A sheet-metal drip hood covers a cooler and hangs on a vertical plate of 304. We want a stay at each side of the hood, outside it, to tie its side wall to the plate.

The plate's front face is the datum. The hood's side wall stands square to it, is 220 mm deep, and has an M5 thread 110 mm from the plate. The plate reaches at least 60 mm past the hood, so there is room to fix the stay to it. The stay is fixed to the plate before the hood goes on, and the thread may then be some millimetres off in depth. Nothing may stand out past the hood's front.

The hood weighs 11 kg. If the two stays had to carry it alone, each would take 54 N at the thread. The place is damp. With two per machine, the yearly need is 40.

The stay joins a plate to a wall that stands square to it, so a flat strip against the hood's side is enough. It is 3 mm sheet of 316, 212 × 26 mm, cut by laser without a fold. Its end is welded to the plate, and it stops 8 mm short of the hood's front.

A slot, 90 × 5.5 mm, takes the M5 screw. It begins 95 mm from the plate, and the thread is at 110 mm. A single hole would have to match a thread in a folded hood; the slot lets the hood settle first, and the screw then clamps it where it is.

The strip stands on edge, with its 26 mm upright. Under 54 N its root sees 54 · 110/(3 · 26²/6) = 18 MPa, so it could carry half the hood alone.

CAD program (CadQuery, mm):

```python
"""Hood stay. The plate's front face is at y = -30, the hood's front at y = -250; z is up."""

import cadquery as cq

TANK_T = 3
POST_FRONT = -27
HOOD_FRONT = -250

COOLER_Y = POST_FRONT - TANK_T

slot = (
    cq.Workplane("YZ", origin=(0, -170, 0))
    .rect(90, 5.5)
    .extrude(2, both=True)
    .edges("|X")
    .fillet(2.7)
)

result = (
    cq.Workplane("XY", origin=(0, HOOD_FRONT + 8, 0))
    .box(3, COOLER_Y - (HOOD_FRONT + 8), 26, centered=(True, False, True))
    .cut(slot)
)
```
